An instructor needs a perch at the back of a parked simulator cabin for short briefings; nobody rides on it. It lies on a steel housing whose top slopes at 32°, is 261 mm long, and narrows from 334 mm at the low rear edge to 232 mm at the front. Measured from that rear edge, the housing has M8 threads on its centre line at 60 and 190 mm. Two 20 mm tubes, which run up to a bar behind the sitter, stand on the perch 85 mm behind the edge and 150 mm either side of the centre. It must carry 1,000 N, and people squeeze past it. Four a year.

The housing's top is too small to sit on, so a flat plate spreads it: 420 mm long and 370 mm wide, in 4 mm S235. It reaches 140 mm behind the housing, which gives the two tubes a place to be welded, and they in turn hold up that overhang.

The sides stick out furthest near the front, by about 60 mm. If all 1,000 N sat on that edge, a strip 150 mm wide would see about 150 MPa, below yield.

Since people brush past, the corners have a generous 70 mm radius. Two 9 mm holes on the centre line match the M8 threads. It's a flat laser-cut blank with no folds, so it lies fully on the housing and the tubes weld straight to it.

CAD program (CadQuery, mm):

```python
"""Seat pan. A perch for briefing in the parked cabin. It has no belt and is not ridden: in motion the instructor stays outside, with the reset key."""

import cadquery as cq

PAN, PAN_T, PAN_BACK, PAN_SCREWS = (420, 370), 4, 140, (60, 190)
SCREW_CLEARANCE = 9
radius = 70

result = (
    cq.Workplane("XY")
    .box(PAN[0], PAN[1], PAN_T, centered=(False, True, False))
    .translate((-PAN_BACK, 0, 0))
    .edges("|Z")
    .fillet(radius)
    .cut(
        cq.Workplane("XY")
        .pushPoints([(u, 0) for u in PAN_SCREWS])
        .circle(SCREW_CLEARANCE / 2)
        .extrude(PAN_T)
    )
)
```
